Design the rear cross-piece of a wheeled workshop crane's base; 2,400 are needed a year. Measured from its middle, two 70 mm square rails are welded to its front face at 185 mm to each side, level with it and splayed 10 degrees outward. Under it, at 390 mm to each side, sits a swivel caster, its wheel 26 mm off the swivel's axis, with a 98 x 58 mm top plate and four M8 screws on an 80 x 32 mm pattern, the long side along the cross-piece. Each caster pushes up with as much as 6.2 kN, and the screws must be reachable after welding, in a damp workshop.

With the wheel turned outward, it stands 231 mm outboard of the rail, so the tube bends with 6.2 kN x 0.231 m = 1.43 kNm. A 70 x 70 x 2.5 tube in S355 has a modulus of about 14 cm³ and sees about 102 MPa, so this thin wall is enough. The 70 mm height matches the rails, which gives level weld joints.

The length is 890 mm, which covers the caster plates with 6 mm to spare at each end. The ends stay open, so the M8 screws can be passed in along the tube and dropped through the floor. For the same reason the eight 9 mm holes go through the bottom wall only.

It is sawn square from stock, drilled in a jig, welded into the base and powder-coated.

The model, in CadQuery:

```python
"""Cross tube."""

import cadquery as cq

CROSS_TUBE = (70, 70, 2.5, 6)
FRAME_TUBE = (70, 70, 5, 8)
HALF = FRAME_TUBE[0] / 2
M8_HOLE = 9
CASTER_HOLES = (80, 32)
CROSS_L = 890
REAR_CASTER_Y = 390


def tube(section, x0, x1):
    """A box tube along x."""
    w, h, wall, r = section
    plane = cq.Workplane("YZ", origin=(x0, 0, 0))
    outer = plane.rect(w, h).extrude(x1 - x0).edges("|X").fillet(r)
    bore = (
        plane.rect(w - 2 * wall, h - 2 * wall)
        .extrude(x1 - x0)
        .edges("|X")
        .fillet(r - wall)
    )
    return outer.cut(bore)


def caster_holes(x, pattern=CASTER_HOLES):
    return [(x + i * pattern[0] / 2, j * pattern[1] / 2) for i in (-1, 1) for j in (-1, 1)]


holes = (
    cq.Workplane("XY")
    .pushPoints(caster_holes(-REAR_CASTER_Y) + caster_holes(REAR_CASTER_Y))
    .circle(M8_HOLE / 2)
    .extrude(-HALF)
)

result = tube(CROSS_TUBE, -CROSS_L / 2, CROSS_L / 2).cut(holes)
```
